- Keeps a toothed belt from running off one side of a driven pulley, at up to 1000 rpm.
- Pulley: side face at 0, outside diameter 59.5, with a hub of 30.01 standing out from it. The back of the belt runs at 64.5 diameter.
- Ball bearing 30 x 55 x 13 on the same hub, its face at 2.5. Only its inner ring, up to 38 diameter, may be touched; the outer ring stands still.
- The housing's bore round the pulley is 68.
- The load is the belt's light sideways push.
- 160 a year, two for each pulley.

The gap between pulley and bearing is 2.5 mm, and whatever fills it is clamped there. So the flange needs no fastening of its own: its boss is exactly 2.5 mm high and is trapped when the bearing goes on.

The boss is 36 mm across and touches only the inner ring. The disc is 1.5 mm thick, which leaves 1 mm to the ring that stands still. Its diameter of 66 stands 0.7 mm over the back of the belt and runs 1 mm clear of the housing. The rim is chamfered on the belt's side, so that it leads the belt in.

The bore of 30.1 slides over the hub. It is turned from free-cutting steel bar in one chucking, belt side out, and the blade that forms the boss parts it off.

The part in CadQuery (millimetres):

```python
"""Pulley flange."""

import cadquery as cq

B6006 = (30, 55, 13)
LEAD_IN = 0.5
SLIP = 0.05
FLANGE_D, FLANGE_T, FLANGE_BOSS_D, FLANGE_H, FLANGE_BORE = 66, 1.5, 36, 2.5, B6006[0] + 2 * SLIP


# It guides the belt, and is squeezed between pulley and bearing
flange = (
    cq.Workplane("XY")
    .circle(FLANGE_D / 2)
    .extrude(FLANGE_T)
    .union(cq.Workplane("XY").circle(FLANGE_BOSS_D / 2).extrude(FLANGE_H))
    .cut(cq.Workplane("XY").circle(FLANGE_BORE / 2).extrude(FLANGE_H))
    .faces("<Z")
    .edges()
    .chamfer(LEAD_IN)
)

result = flange
```
